- Drives a valve's gear from a stepper motor, through one turn back and forth, all day.
- Datum: the motor's mounting face, at 0; lengths run outward along its shaft.
- Motor shaft: plain round, 6.34 mm across, 20.6 mm long, with no flat or keyway. No slip at 0.8 N m.
- It meets two brass gears side by side, module 0.6, 100 teeth, 20°, between 8.5 and 15.5 mm. Centre distance 37.5 mm. The one that carries the load is 4.5 mm wide; a spring presses the two on opposite flanks with 10 N.
- From 0 to 7 mm the shaft passes through a wall with a 24 mm hole. Whatever sits there must go through that hole with the motor. The motor's own pilot, 38.1 mm across in a recess of the wall, takes up the first 1.6 mm.
- The angle on the shaft must be free to set.
- In air at up to 40 °C, light grease.
- Quantity: 400 a year.

The centre distance leaves 25 teeth for the pinion. Its teeth are narrower at the root than the gears', so it gets the stronger metal: 303 stainless, turned and then hobbed.

At 0.8 N m the tooth force is 0.8 / 0.0075 = 107 N, and the spring adds 10 N. On the 4.5 mm face the root sees 117 / (4.5 × 0.6 × 0.34) = 127 MPa, about half of the steel's yield. The teeth are 8.5 mm wide and overlap the pair of gears by 1 mm on the motor's side and 0.5 mm on the other.

A plain shaft that must take any angle calls for a clamp. The hub is 7.97 mm across and 5.5 mm long, to suit a stock slit collar of 8 mm bore and 20 mm outside, which passes the 24 mm hole. Two crossed slits, 1.5 mm wide and 5 mm deep, make four jaws with a 0.8 mm wall that close on the shaft. The grip at 0.8 N m is to be tested.

The hub is smaller than the 13.5 mm tooth root, so the hob runs out over it.

The model, in CadQuery:

```python
"""Pinion. z = 0 is the toothed end, 16 mm out from the motor's mounting face; z runs toward the motor."""

from math import acos, cos, degrees, pi, radians, sin, tan
import cadquery as cq

SLIP = 0.03
EDGE = 0.3
MOTOR_SHAFT_D = 6.35
MODULE = 0.6
PINION_TEETH = 25
BACKLASH = 0.05
PINION_W = 8.5
PINION_HUB_D = 8
PINION_L = 14
JAW_SLIT = 1.5
JAW_L = 5


def polar(r, angle):
    return r * cos(radians(angle)), r * sin(radians(angle))


def toothed(teeth):
    """A spur wheel's face: 20 degree involute, one tooth on +x."""
    pitch_r = MODULE * teeth / 2
    base, root, tip = pitch_r * cos(radians(20)), pitch_r - 1.25 * MODULE, pitch_r + MODULE

    def involute(r):
        angle = acos(min(1, base / r))
        return tan(angle) - angle

    def flank(r):
        return degrees((pi * MODULE / 2 - BACKLASH) / (2 * pitch_r) + involute(pitch_r) - involute(r))

    start = max(base, root)
    pitch = 360 / teeth
    wheel = cq.Workplane("XY").moveTo(*polar(root, -flank(start)))
    for i in range(teeth):
        mid = i * pitch
        wheel = (
            wheel.lineTo(*polar(start, mid - flank(start)))
            .threePointArc(polar(pitch_r, mid - flank(pitch_r)), polar(tip, mid - flank(tip)))
            .threePointArc(polar(tip, mid), polar(tip, mid + flank(tip)))
            .threePointArc(polar(pitch_r, mid + flank(pitch_r)), polar(start, mid + flank(start)))
            .lineTo(*polar(root, mid + flank(start)))
            .threePointArc(polar(root, mid + pitch / 2), polar(root, mid + pitch - flank(start)))
        )
    return wheel.close()


hub = (
    cq.Workplane("XY", origin=(0, 0, PINION_W))
    .circle((PINION_HUB_D - SLIP) / 2)
    .extrude(PINION_L - PINION_W)
    .faces(">Z")
    .chamfer(EDGE)
)
bore = cq.Workplane("XY").circle(MOTOR_SHAFT_D / 2).extrude(PINION_L)
slit = cq.Workplane("XY", origin=(0, 0, PINION_L - JAW_L)).box(
    2 * PINION_HUB_D, JAW_SLIT, JAW_L, centered=(True, True, False)
)

pinion = toothed(PINION_TEETH).extrude(PINION_W).union(hub).cut(bore)
for angle in (0, 90):
    pinion = pinion.cut(slit.rotate((0, 0, 0), (0, 0, 1), angle))

result = pinion
```
